A cleaning robot's brush roller needs a bearing at its undriven end, one that comes out with the roller when the owner cuts off hair.

Measure from the roller's axis and the inner face of the end plate, outward positive. The plate is 2 mm thick. Its opening is a half circle of 20.6 mm radius above the axis, with straight sides below that are open at the bottom, 12.5 mm under the axis. A removable guard closes the bottom; it has a wall 3.2 mm outward that stands from 12.5 to 6.5 mm below the axis.

The roller ends in a 4 mm steel pin that projects to 6.5 mm, and in a shoulder of 8 mm diameter that stops 0.3 mm inside the plate. A hexagonal drive reaches 6 mm into its other end, so the roller has to be drawn 7 mm outward, through the plate's opening, before it can drop. It runs at 1,200 rpm and loads this end with up to 7 N. There is dust, and no one will oil it. Plan for 100,000 a year.

The cap fills the plate's opening with 0.2 mm of play. Once the guard is off, it is drawn outward with the roller until the other end is free of its drive, and both drop out downward.

Acetal runs dry on steel, so the bore is the bearing itself: 4.2 mm wide, 7 mm deep and closed outside, where dust would come in. At 7 N the pressure is 7 / (4 × 6.5) = 0.27 MPa at a rubbing speed of 0.25 m/s. Their product, 0.07 MPa·m/s, is about two thirds of the 0.1 or so that plain acetal bears dry. It will serve, but this is not light duty, and the bore's wear has still to be measured on a roller that runs in dust.

Along the axis it needs two stops. A flange at the top laps over the outside of the plate by 1.9 mm and keeps the cap from moving inward. The body is 3.1 mm thick, so the guard's wall stands 0.1 mm from it and keeps it from moving out.

A ring-shaped recess, 1.4 mm deep, thins the moulding to 1.7 mm round the hub. The face left in its middle takes the roller's shoulder.

The model, in OpenSCAD:

```openscad
// Roller cap. Carries the roller's idle end, and comes out with it.

$fn = 180;

WALL = 2.0;
ROLLER_R = 20;
TUNNEL_FOOT = -12.5;

PLATE_TOP = 3.1;
BOSS_R = 4.2;
BOSS_TOP = 8.5;
BOSS_DRAFT = 1;
eps = 0.01;

// Round above the roller's axis, straight below it.
module arch(r) {
    polygon([
        for (a = [0 : 360 / $fn : 180]) [r * cos(a), r * sin(a)],
        [-r, TUNNEL_FOOT],
        [r, TUNNEL_FOOT]
    ]);
}

module plate() {
    linear_extrude(PLATE_TOP)
        arch(ROLLER_R + 0.4);
}

module lip() {
    translate([0, 0, WALL + 0.1])
        linear_extrude(3.7 - WALL - 0.1)
            intersection() {
                arch(ROLLER_R + 2.5);
                translate([-30, 13.5]) square([60, 16.5]);
            }
}

module ring_pocket() {
    translate([0, 0, -eps])
        linear_extrude(1.4 + eps)
            difference() {
                circle(17);
                circle(5);
            }
}

module boss() {
    h = BOSS_TOP - PLATE_TOP;
    translate([0, 0, PLATE_TOP])
        cylinder(h = h, r1 = BOSS_R, r2 = BOSS_R - h * tan(BOSS_DRAFT));
}

difference() {
    union() {
        plate();
        lip();
        boss();
    }
    ring_pocket();
    translate([0, 0, -eps]) cylinder(h = 7 + eps, r = 2.1);
}
```
